- Joins a lifting actuator's rod to a sliding cup, and catches the scrubbing deck that hangs below them.
- Datum: the actuator's axis; the pin crosses it at a right angle.
- Rod: 20 mm thick, eye 6.4 mm.
- Cup: 30.7 mm outside, cross hole 6.2 mm.
- Guide tube round the cup: 31 mm bore, 35 mm outside, with a slot 6.2 mm wide in each side. The pin travels 24 mm along the slots, and their ends are the stops.
- Load: 137 N when the deck hangs; 600 N if the actuator stalls against the lower stop.
- Must come out for service with hand tools.
- Environment: detergent spray.
- 100 a year.

The worst case is the stall. The rod pushes over 20 mm in the middle, and the tube's walls hold at 16.5 mm on either side. That bends the pin with 300 N × 11.5 mm = 3.5 N m; on a 6 mm diameter it is 163 MPa, which stainless 303 carries. The steel also suits the detergent and turns well.

Bright bar already has the diameter, so the pin is only faced, chamfered and grooved. It is 42 mm long. Each end has a groove 5 mm in diameter and 0.75 mm wide for a DIN 6799 clip, which pushes on and off by hand tool.

The grooves begin 35.5 mm apart, 0.25 mm clear of the tube on each side. So the clips do not pinch the tube, and the weakened sections lie outside the loaded length. But nothing centres the pin endways: it can drift until one clip rubs on the long edges of its slot. The tube is round, so these edges lie 0.28 mm deeper than its crown at the slot's ends. The clip still does not catch there, because the slot's ends are round too, with a radius of 3.1 mm against the clip's 5.5 mm. The clip meets them first at the sides, where there is no step, √(5.5² − 3.1²) + 0.1 = 4.6 mm before the pin's stop, and is up on the crown 5.5 − 3 = 2.5 mm before it. It climbs the 0.28 mm over 2.1 mm of travel, nowhere steeper than 22°. The slots' outer edges must only be free of burrs.

The part in FreeCAD (millimetres):

```python
"""Slide pin. It lies along z, with its middle at the origin; the actuator's axis crosses it there at a right angle."""

import FreeCAD as App
import Part
from FreeCAD import Vector

PIN_END = 2.5
CLIPS, CLIP_PLAY = {5: (11, 0.7), 8: (16, 1)}, 0.05  # DIN 6799, by its groove: outside, thickness
RAM_PIN = 6
RAM_GROOVE = 5
GUIDE_D = 35
SLIDE_SPAN = GUIDE_D + 0.5
d = RAM_PIN
span = SLIDE_SPAN
groove = RAM_GROOVE

inner = span / 2
outer = inner + CLIPS[groove][1] + CLIP_PLAY
half = [(d / 2, inner), (groove / 2, inner), (groove / 2, outer), (d / 2, outer), (d / 2, outer + PIN_END - 0.5), (d / 2 - 0.5, outer + PIN_END), (0, outer + PIN_END)]
points = [Vector(r, 0, -z) for r, z in half[::-1]] + [Vector(r, 0, z) for r, z in half]
profile = Part.Face(Part.makePolygon(points + points[:1]))
pin = profile.revolve(Vector(0, 0, 0), Vector(0, 0, 1), 360)

result = pin
Part.show(result)
```
